The bezel frames the depth camera in the nose of a cleaning robot and closes the panel round it. We need 1,000 a year.

Datum: the camera's centre, on the panel's front face.
- The panel's opening is 250 mm wide, from 24 mm below the datum to 28 mm above it, with 18 mm lower corners.
- A cover hides everything higher than 23 mm. Its underside slopes up from there to 39 mm, 20 mm ahead of the face.
- A steel bulkhead stands 22 mm behind the face. Two M4 screws come through it, 45 mm to each side, and hold the camera; the camera's lead passes at the middle.
- The camera is 126 mm wide, 20 mm high and 16 mm deep. It must stay behind the face and see at least 50° up and down.
- Dusty air, and an occasional wipe with a damp cloth.

The camera has to sit back from the face without the panel hiding its view, so the bezel is a flat plate with a sunk tray. I mould it in ABS with a 3 mm wall.

The tray is 19 mm deep, and its 3 mm floor rests on the bulkhead. The camera's own screws pass through that floor and clamp it, so the bezel needs no fixings of its own. The 16 mm camera then ends 3 mm behind the face.

At the face the slot is 230 × 30 mm. It leaves 5 mm above and below the camera, which frees the view to about 59°. Upward the cover's front edge, 29 mm above the camera's top and 23 mm ahead of it, limits the view to about 52°, just over the 50° we need. The tray's walls lean in by 10°, which releases them from the mould and still leaves 1.5 mm above and below the camera at the floor.

The outline stands 0.6 mm inside the panel's opening. The gate is on the top edge, where the cover hides its mark.

CAD program (OpenSCAD, mm):

```openscad
// Camera bezel. x: to the robot's left, y: rearward, z: up. The brief's datum is at (0, 0, 402).

$fn = 96;

WALL = 3;
SEAM = 0.6;
INSIDE_R = 1.5;
FASCIA_HALF = 125;
PANEL_Z = [124, 430];
BEZEL_Z = 378;
SLOT_Z = 402;
SLOT_SIZE = [230, 30, 11];  // width, height, corner radius
BULKHEAD_Y = 22;
BEZEL_R = 18;
ARC_STEPS = 12;

// Slot profile: [corner radius, height] pairs from the floor forward.
function slot_floor(wall) = WALL - BULKHEAD_Y - wall;
function slot_radius(wall) = SLOT_SIZE[2] - 3.5 + wall;  // at the floor
function slot_draft(wall) = atan(3.7 / (1 - slot_floor(wall)));
function wall_radius(wall, height) =
    slot_radius(wall) + (height - slot_floor(wall)) * tan(slot_draft(wall));

function arc(center, r, from, to) =
    [for (i = [0 : ARC_STEPS])
        let (a = from + (to - from) * i / ARC_STEPS)
        center + r * [cos(a), sin(a)]];

function floor_fillet(wall) =
    let (r = INSIDE_R + wall, t = slot_draft(wall), h = slot_floor(wall) + r)
    arc([wall_radius(wall, h) - r / cos(t), h], r, -90, -t);

function mouth_fillet(wall) =
    let (t = slot_draft(wall), h = -wall - INSIDE_R)
    arc([wall_radius(wall, h) + INSIDE_R / cos(t), h], INSIDE_R, 180 - t, 90);

// A solid through rounded rectangles that share their corner centres.
module slot_solid(levels) {
    steps = $fn / 4;
    n = 4 * (steps + 1);
    cx = SLOT_SIZE[0] / 2 - SLOT_SIZE[2];
    cy = SLOT_SIZE[1] / 2 - SLOT_SIZE[2];
    corners = [[cx, cy], [-cx, cy], [-cx, -cy], [cx, -cy]];

    points = [for (level = levels, q = [0 : 3], i = [0 : steps])
        let (a = 90 * (q + i / steps))
        [corners[q][0] + level[0] * cos(a),
         corners[q][1] + level[0] * sin(a),
         level[1]]];
    last = (len(levels) - 1) * n;
    sides = [for (k = [0 : len(levels) - 2], i = [0 : n - 1])
        let (a = k * n + i, b = k * n + (i + 1) % n)
        each [[a, a + n, b + n], [a, b + n, b]]];

    translate([0, SLOT_Z, 0])
        polyhedron(
            points = points,
            faces = concat(
                [[for (i = [0 : n - 1]) i]],
                [[for (i = [n - 1 : -1 : 0]) last + i]],
                sides));
}

module bezel_outline(grow = 0) {
    offset(delta = grow)
        hull() {
            for (side = [-1, 1])
                translate([side * (FASCIA_HALF - BEZEL_R), BEZEL_Z + BEZEL_R])
                    circle(r = BEZEL_R);
            translate([-FASCIA_HALF, PANEL_Z[1] - 1])
                square([2 * FASCIA_HALF, 1]);
        }
}

module fascia() {
    translate([0, 0, -WALL])
        linear_extrude(height = WALL)
            bezel_outline(-SEAM);
}

module cup() {
    mouth = mouth_fillet(WALL);
    slot_solid(concat(
        floor_fillet(WALL),
        mouth,
        [[mouth[ARC_STEPS][0], -WALL / 2]]));  // runs into the fascia
}

module pocket() {
    slot_solid(concat(floor_fillet(0), [[wall_radius(0, 1), 1]]));
}

module rod(at, diameter, start, end) {
    translate([at[0], at[1], start])
        cylinder(d = diameter, h = end - start);
}

module bezel() {
    // drawn face up, then turned to face forward
    rotate([90, 0, 0])
        difference() {
            union() {
                fascia();
                cup();
            }
            pocket();
            // camera screws and plug
            for (x = [45, -45])
                rod([x, SLOT_Z], 4.5, -30, -10);
            rod([0, SLOT_Z], 12, -30, -10);
        }
}

bezel();
```
